Where a robot arm's turret leaves its base, something must hold the upper bearing down and carry the seal. From the base's top face: the bearing, 85 mm outside and 10 mm wide, lies 1 mm below it in an 85 mm bore. The turning hub is 64 mm in diameter, and its lip seal is 64 x 72 x 4 mm. Six M5 screws on a 99 mm circle pass down through the base and also hold the joint housing underneath; a blow on the arm can pull each with 2.9 kN. The arm's column sweeps round 6 mm above the face, over the screws. Rain and hose water land here. The yearly number is 300.

Height decides this part: only 6 mm is free under the sweeping column. The ring is 4 mm thick, just enough for the 4 mm seal in its 72 mm bore, and leaves 2 mm. Button heads on M5 screws stand 2.75 mm high and would hit, so the six holes are countersunk and the heads lie flush.

Underneath, a 1 mm rim fits the base's 85 mm bore with 0.05 mm of play. It centres the ring and reaches down to the bearing's outer race, and is relieved inside 79 mm so that it touches only there.

The lip seal keeps water out along the hub only. With the flat underside and the six countersinks left dry, water would creep under the ring to the bearing, and down the screw holes to the joint housing. So a thin film of flange sealant goes on the flat face, all round and about each hole, and under the screw heads; the rim and the bearing stay clean.

I turn it from 6061-T6 tube. A tightened M5 screw pulls with about 7 kN, and the blow adds at most 2.9 kN. Under a countersunk head, 9.9 kN over 75 mm² is 132 MPa. The tube yields at 240 MPa or more, so a stronger alloy gains nothing. The outside is 114 mm, with a chamfered top edge.

The model, in CadQuery:

```python
"""Turret ring. Holds the turret's upper bearing and its seal."""

import cadquery as cq

TURRET_CIRCLE = 99
TURRET_BEARING = 6813
TURRET_RING_D, TURRET_RING_T = 114, 4
LIP_SEAL_D = 72

BALL_BEARINGS = {6801: (12, 14.9, 21, 5), 6004: (20, 27, 42, 12), 6205: (25, 33.6, 52, 15), 6813: (65, 71, 85, 10)}

spigot, bore = BALL_BEARINGS[TURRET_BEARING][2] - 0.05, LIP_SEAL_D

# half section, with its chamfers: (radius, z)
profile = [
    (bore / 2, 0),
    (spigot / 2 - 3, 0),
    (spigot / 2 - 3, -1),
    (spigot / 2 - 0.3, -1),
    (spigot / 2, -0.7),
    (spigot / 2, 0),
    (TURRET_RING_D / 2, 0),
    (TURRET_RING_D / 2, TURRET_RING_T - 1),
    (TURRET_RING_D / 2 - 1, TURRET_RING_T),
    (bore / 2 + 0.5, TURRET_RING_T),
    (bore / 2, TURRET_RING_T - 0.5),
]

# fitted with flange sealant on the flat underside and in the countersinks
piece = (
    cq.Workplane("XZ")
    .polyline(profile)
    .close()
    .revolve(360, (0, 0), (0, 1))
    .faces(">Z")
    .workplane(origin=(0, 0, TURRET_RING_T))
    .polarArray(TURRET_CIRCLE / 2, 0, 360, 6)
    .cskHole(5.5, 5.5 + 2 * 2.85, 90)
)

result = piece
```
